A 1U cable drawer needs a lid that also keeps it latched; measure x from the centreline, y back from the rack face and z from the case's underside. The lid goes over chassis walls whose outer faces are at x ±213.7 (y 4 to 196), takes M4 screws at y 39, 106 and 173, z 21.8, has mounting ears against its sides at x ±215.35, and must back two runners whose tops, at z 33.5 and x 205.5 to 212.2, push up with about 80 N each when someone leans on the open drawer. Stored plugs reaching z 34.9 slide out under it at the front, cables leave at the rear, two latches in the drawer front (5 mm bodies at x ±200, z 34.5, spreading to 7.2) must catch on it just behind y 0, nothing may rise above z 43.6, and 1,000 are needed a year.

The runners' upward push gives the section its step. The top is 410 mm wide, and at z 35 a shoulder turns out on each side, its underside on the runners' tops at z 33.5. The skirts then drop outside the chassis with 0.15 mm for powder coat.

I fold it from 1.5 mm 5052 aluminium, laser cut and coated after bending, which needs no special tool at this volume. The skirts' screw holes are 5 mm for M4, because they have to meet the chassis's nuts across several bends.

Short lips stiffen the front and rear edges. They end at z 37.4, so the plugs pass with 2.5 mm to spare, and below the rear lip the case is open for the cables.

Two tabs, 11 mm wide, hang from the front lip for the latches. Each has a round 6.2 mm hole: the 5 mm body enters freely, and spread to 7.2 it catches by 0.5 mm all round.

The model, in FreeCAD:

```python
"""Cover."""

import FreeCAD as App
import Part
from FreeCAD import Vector

T = 1.5  # sheet; every inside bend radius is one thickness
BEND = 2 * T  # outside bend radius
RELIEF = 1  # flanges end this far short of a corner
CORNER = 1.5  # corners that hands or fibre meet
M4_WIDE = 5
HEIGHT = 43.6
MID_Z = HEIGHT / 2
DEPTH, CASE_Y = 200, BEND + RELIEF
TOP_X, SHOULDER_Z, LIP_Z = 205, 35, 37.4
TRAY_X = 208
PLAY, FIT = 0.5, 0.15  # the drawer's play takes up bends and powder coat, the cover's fit the coat
RUNNER_WEB = 1.5
RUNNER_RIB = 2.2
GUIDE_X = TRAY_X + PLAY
RUNNER_X = GUIDE_X + RUNNER_WEB + RUNNER_RIB
WALL_X = RUNNER_X + T
SKIRT_X = WALL_X + FIT + T
HOOK_SCREWS = [(39 + 67 * i, MID_Z) for i in range(3)]
LATCH_X = 200
LATCH_Z = 34.5
CATCH_D, CATCH_W = 6.2, 11  # the cover's latch tabs, with a round hole on which all four legs of a grommet catch


def corners(body, *places):
    """The edges of a body whose middles are at the places."""
    return [min(body.Edges, key=lambda edge: edge.CenterOfMass.distanceToPoint(Vector(*place))) for place in places]


outer = [(TOP_X, HEIGHT), (TOP_X, SHOULDER_Z), (SKIRT_X, SHOULDER_Z)]
inner = [(x - T, z - T) for x, z in outer]
lip_x, lip_top, catch_z = TOP_X - BEND - RELIEF, HEIGHT - BEND, LATCH_Z - CATCH_W / 2

# top, shoulder and skirt
profile = [(0, HEIGHT - T), *inner, (SKIRT_X - T, BEND), (SKIRT_X, BEND), *outer[::-1], (0, HEIGHT), (0, HEIGHT - T)]
section = Part.Face(Part.makePolygon([Vector(x, CASE_Y, z) for x, z in profile]))
section = section.extrude(Vector(0, DEPTH - 2 * CASE_Y, 0))
section = section.makeFillet(BEND, corners(section, *[(x, DEPTH / 2, z) for x, z in (outer[0], inner[1], outer[2])]))
section = section.makeFillet(T, corners(section, *[(x, DEPTH / 2, z) for x, z in (inner[0], outer[1], inner[2])]))
for y, z in HOOK_SCREWS:
    section = section.cut(Part.makeCylinder(M4_WIDE / 2, T, Vector(SKIRT_X - T, y, z), Vector(1, 0, 0)))

# top with the front and rear lips; the case is open under the rear one
profile = [
    (0, LIP_Z), (0, HEIGHT), (DEPTH, HEIGHT), (DEPTH, LIP_Z),
    (DEPTH - T, LIP_Z), (DEPTH - T, HEIGHT - T), (T, HEIGHT - T), (T, LIP_Z), (0, LIP_Z),
]
lips = Part.Face(Part.makePolygon([Vector(0, y, z) for y, z in profile])).extrude(Vector(lip_x, 0, 0))
lips = lips.makeFillet(BEND, corners(lips, *[(lip_x / 2, y, HEIGHT) for y in (0, DEPTH)]))
lips = lips.makeFillet(T, corners(lips, *[(lip_x / 2, y, HEIGHT - T) for y in (T, DEPTH - T)]))

# latch tab on the front lip
catch = Part.makeBox(CATCH_W, T, lip_top - RELIEF - catch_z, Vector(LATCH_X - CATCH_W / 2, 0, catch_z))
catch = catch.makeFillet(CORNER, [edge for edge in catch.Edges if edge.BoundBox.YLength > T / 2])
lips = lips.fuse(catch).removeSplitter()
lips = lips.makeFillet(CORNER, corners(lips, (LATCH_X - CATCH_W / 2, T / 2, LIP_Z)))
lips = lips.cut(Part.makeCylinder(CATCH_D / 2, T, Vector(LATCH_X, 0, LATCH_Z), Vector(0, 1, 0)))

half = section.fuse(lips).removeSplitter()
result = half.fuse(half.mirror(Vector(0, 0, 0), Vector(1, 0, 0))).removeSplitter()
Part.show(result)
```
